Under each armrest of a reclining chair, this piece locks the back by dropping over an 8 mm pin on the rear leg. The armrest is a 40 mm bamboo pole, and the pin's path runs along it, 9.5 mm below its axis. Call the pin's place in the folded chair zero. Going forward from there, the back must lock at 90, 107.5, 125, 142.5 and 160 mm, and stop just beyond the last. The lock is an 8 mm drop of the arm; a leaning sitter then pulls the arm rearward with 615 N. Pulling the back upright must free it without lifting. Someone hoisting the chair by the arm may pull the pin upward with 300 N. Two M5 screws enter from the side on the arm's axis, 23 mm behind zero and 178 mm ahead. Nothing may hang below the arm. Use is outdoors; 4,000 a year.

One closed slot, 8.4 mm wide for the 8 mm pin, keeps arm and leg together from folded to fully reclined. Its front end stops the back 4 mm past the last lock.

Five notches rise 8 mm from the slot. Their front flanks are square, and a leaning sitter presses these on the pin at the root of the tooth. The tooth is about 8 mm wide there, so 615 N shears it at only 19 MPa. The rear flanks slope, so pulling the back upright lifts the arm over the pin.

Hoisting loads the strip under the slot. It is 6.3 mm deep and ends level with the arm's underside. As a beam fixed at both ends over 164 mm, 300 N at the second lock gives 7.3 Nm at the nearer end, or about 275 MPa. That calls for S355, 4 mm thick.

The plate is laser cut, tapped M5 at both ends so that no nuts are needed, tumbled and zinc plated.

CAD program (CadQuery, mm):

```python
"""Rack. A closed slot with five notches: square flanks hold the back, ramps let it be pulled upright.
The origin is the pin's place in the folded chair; x points up and y forward along the arm."""

import cadquery as cq

LEG_D = 40
PLATE = 4
PLAY = 0.4
CUTTER_R = 8
SCREW_D = 5
PAWL_D = 8
RUN_HOLE = PAWL_D + PLAY
RACK_AT = (-9.5, 161)
RACK_END = 10
RACK_EDGES = (-LEG_D / 2 - RACK_AT[0], 17)  # the strip under the slot stops the lifted arm, and reaches down to the arm's underside
NOTCH_FIRST, NOTCH_PITCH, NOTCHES, NOTCH_RISE, NOTCH_RAMP = 90, 17.5, 5, 8, 6
NOTCH_AT = [NOTCH_FIRST + k * NOTCH_PITCH for k in range(NOTCHES)]
RACK_TRAVEL = NOTCH_AT[-1] + 4
RACK_SCREWS = ((-RACK_AT[0], -23), (-RACK_AT[0], RACK_TRAVEL + 14))
RACK_ENDS = (RACK_SCREWS[0][1] - RACK_END, RACK_SCREWS[-1][1] + RACK_END)


def patch(across, along):
    """A plate with rounded corners between two pairs of limits."""
    return (
        cq.Workplane("XY")
        .moveTo(sum(across) / 2, sum(along) / 2)
        .rect(across[1] - across[0], along[1] - along[0])
        .extrude(PLATE)
        .edges("|Z")
        .fillet(CUTTER_R)
    )


def rounded(corners, r):
    """The outline round circles of one radius."""
    return cq.Workplane("XY").polyline(corners).close().offset2D(r, "arc")


rack = (
    patch(RACK_EDGES, RACK_ENDS)
    .moveTo(0, RACK_TRAVEL / 2)
    .slot2D(RACK_TRAVEL + RUN_HOLE, RUN_HOLE, 90)
    .cutBlind(PLATE)
)
notch = rounded([(0, -NOTCH_RAMP), (NOTCH_RISE, 0), (0, 0)], RUN_HOLE / 2).extrude(PLATE)
for z in NOTCH_AT:
    rack = rack.cut(notch.translate((0, z, 0)))
rack = rack.pushPoints(RACK_SCREWS).circle(SCREW_D / 2).cutBlind(PLATE)  # tapped M5

result = rack
```
